- Seals the long joint between a canopy's side wall and the skirt of its roof, against rain and noise.
- The joint runs 1,565 mm, from the lifting post to the canopy's rear end. One is needed on each side of the set.
- The wall's outer face and the skirt's inner face are 2.9 mm apart. Shoulder screws fix that gap, however hard they are tightened.
- Heights are from the skirt's lower edge: the screws are at 30 mm, the wall's top at 90 mm.
- The screws' shoulders are 8 mm thick. From the lifting post they stand at 57, 303, 549, 656, 979, 1,302, 1,414 and 1,545 mm.
- The roof comes off for large repairs and must seal again afterwards.
- Outdoors all year; 240 a year.

The gap is fixed at 2.9 mm, so the seal has to fill it by its own spring. I use closed-cell EPDM sponge, 4 mm thick: (4 − 2.9) / 4 = 28% squeeze. A 3 mm strip would be pressed by only 0.1 mm and would leak wherever the sheet is not quite flat. Closed cells do not soak up rain.

The strip is cut from sheet, 1,565 x 50 mm, and glued to the wall before the roof is lowered. It lies from 5 to 55 mm above the skirt's edge, so the skirt hides it from sun and direct rain.

Eight 10 mm holes clear the 8 mm shoulders by 1 mm all round, so the screws do not drag the sponge. They lie on the strip's centre line. Turned over about its length, the same strip fits the other wall.

The part in build123d (millimetres):

```python
"""Rear roof tape.

The origin is the strip's middle, 782.5 from the lifting post and 30 above the skirt's lower edge; x runs to the rear, z up.
The constants count x from the middle of the canopy's length and z from the ground.
"""

import math
from build123d import *

HALF_L = 2065
LIFT_X = 390
POST_W = 220
POST_TOP = 2070
POST_X = (LIFT_X - POST_W / 2, LIFT_X + POST_W / 2)
BEAM_PLATE_T = 20
SKIRT_Z = POST_TOP + BEAM_PLATE_T
TAPE_T = 4
ROOF_SCREW_Z = 2120
ROOF_SCREW_X = (-2025, -1677, -1329, -981, -633, -521, -146, 229, 557, 803, 1049, 1156, 1479, 1802, 1914, 2045)
CUT = Mode.SUBTRACT
WAY = {"x": Vector(1, 0, 0), "y": Vector(0, 1, 0), "z": Vector(0, 0, 1)}
X, Y, Z = WAY.values()


def rounded(points, radii, closed):
    """The lines and arcs through corners with these radii."""
    corners = []
    for k, (p, r) in enumerate(zip(points, radii)):
        if r:
            a, b = (points[k - 1] - p).normalized(), (points[(k + 1) % len(points)] - p).normalized()
            half = math.radians(a.get_angle(b)) / 2
            corners.append([p + a * (r / math.tan(half)), p + (a + b).normalized() * (r / math.sin(half) - r), p + b * (r / math.tan(half))])
        else:
            corners.append([p])
    edges = []
    for corner, following in zip(corners, corners[1:] + corners[:closed]):
        if len(corner) == 3:
            edges.append(Edge.make_three_point_arc(*corner))
        if (following[0] - corner[-1]).length > 1e-6:
            edges.append(Edge.make_line(corner[-1], following[0]))
    return Wire(edges)


def outline(corners):
    """A sketch inside corners (u, v) or (u, v, radius)."""
    return Face(rounded([Vector(c[:2]) for c in corners], [c[2] if len(c) > 2 else 0 for c in corners], True))


def rect(u0, u1, v0, v1, r=0):
    return outline([(u0, v0, r), (u1, v0, r), (u1, v1, r), (u0, v1, r)])


def pad(w, h, r=0, at=(0, 0)):
    return rect(at[0] - w / 2, at[0] + w / 2, at[1] - h / 2, at[1] + h / 2, r)


def disc(d, at=(0, 0), bore=0):
    return Pos(*at) * Face(Wire.make_circle(d / 2), [Wire.make_circle(bore / 2)] if bore else [])


def prism(sketch, axis, start, end, mode=Mode.ADD, at=Location()):
    """Extrudes a sketch, or several, along an axis. Their u, v are y, z along x; x, z along y; x, y along z."""
    plane = {"x": Plane.YZ.offset(start), "y": Plane.XZ.offset(-start), "z": Plane.XY.offset(start)}[axis]
    faces = [at * plane.location * face for face in (sketch if isinstance(sketch, list) else [sketch])]
    extrude(faces, end - start, dir=way_of(at, WAY[axis]), mode=mode)


def holes(d, places, axis, start, end, at=Location()):
    prism([disc(d, place) for place in places], axis, start, end, CUT, at)


def way_of(place, way=Z):
    return (place * Pos(way)).position - place.position


def middle(span):
    return (span[0] + span[1]) / 2


def length(span):
    return span[1] - span[0]


def within(values, span):
    return [v for v in values if span[0] < v < span[1]]


span = (POST_X[1], HALF_L)

with BuildPart() as tape:
    prism(pad(length(span), 2 * (ROOF_SCREW_Z - SKIRT_Z) - 10), "y", -TAPE_T / 2, TAPE_T / 2)
    holes(10, [(x - middle(span), 0) for x in within(ROOF_SCREW_X, span)], "y", -TAPE_T, TAPE_T)

result = tape.part
```
